Keep a robot's battery from sliding about in its tray, while letting a user lift it straight out by a strap.

- The tray is a channel, 196 mm wide inside, with 2 mm radii at the foot of its walls. It is 134 mm long and open at both ends. Each wall has a window in its middle, 104 mm long and 38 mm high, that starts 12 mm above the floor.
- The battery is 180 × 68 × 51 mm and weighs 1.4 kg. It stands centred, long side across the channel, on pads that hold it 3.75 mm above the tray's floor.
- A strap 20 mm wide and 1 mm thick passes round the battery's middle, under it and up both long sides.
- Worst steady load: a 40° slope, 9 N sideways, plus knocks from steps.
- The tray's ends give no support.
- Quantity: 40 a year.

Foam glued to the tray's floor locates the battery and softens knocks in one piece. It is laser-cut from 20 mm self-adhesive sheet, so it needs no tool and no screws near the battery.

The battery stands 3.75 mm up, so the foam holds the lowest 16 mm of it. On a slope along the tray, 9 N over the 154 × 16 mm beside the strap is about 4 kPa, which barely dents it. On a slope across the tray, the same 9 N bears on one end of the battery: over 68 × 16 mm that is about 8 kPa, on foam only 5.5 mm thick that stands 2 mm clear of the tray's wall. This foam can lean until the wall stops it below the window, so the battery can shift endways by about 2.5 mm, plus what the foam gives. The wall backs only the lowest 8 mm of the battery's end, so the pressure there can reach about 16 kPa. As drawn, the cradle doesn't keep the battery from sliding endways. Knocks remain to be tested.

The outside is 192 × 114 mm. The 192 mm keeps the foam flat between the bend radii, but leaves the gaps at the walls. It must become 196 mm, so that the foam touches both walls; its lower edges squash into the radii. That leaves half a millimetre of play each way, plus what the foam gives. Lengthwise the tray doesn't help, so 22.5 mm of foam stands on each long side and the glued base takes the push. The pocket is 181 × 69 mm, half a millimetre clear all round, so the battery slides out without dragging the foam. A 26 mm wide relief across the middle opens the pocket to 73 mm for the strap.

CAD program (CadQuery, mm):

```python
"""Battery cradle."""

import cadquery as cq

BEND_R = 2
OPENING, OPENING_R = (196, 88), 6
KEEPER_WINDOW = (26, 56)
CRADLE_W = 114
CRADLE_T = 20
CRADLE_PLAY = 1
BATTERY = (180, 68, 51)
STRAP_T = 1

pocket = (
    cq.Workplane("XY")
    .rect(*(v + CRADLE_PLAY for v in BATTERY[:2]))
    .extrude(CRADLE_T)
    .edges("|Z")
    .fillet(BEND_R)
)
# for the strap
strap_slot = (
    cq.Workplane("XY")
    .rect(KEEPER_WINDOW[0], BATTERY[1] + 2 * STRAP_T + 3 * CRADLE_PLAY)
    .extrude(CRADLE_T)
    .edges("|Z")
    .fillet(1)
)

cradle = (
    cq.Workplane("XY")
    .rect(OPENING[0] - 2 * BEND_R, CRADLE_W)
    .extrude(CRADLE_T)
    .edges("|Z")
    .fillet(OPENING_R)
    .cut(pocket)
    .cut(strap_slot)
)

result = cradle
```
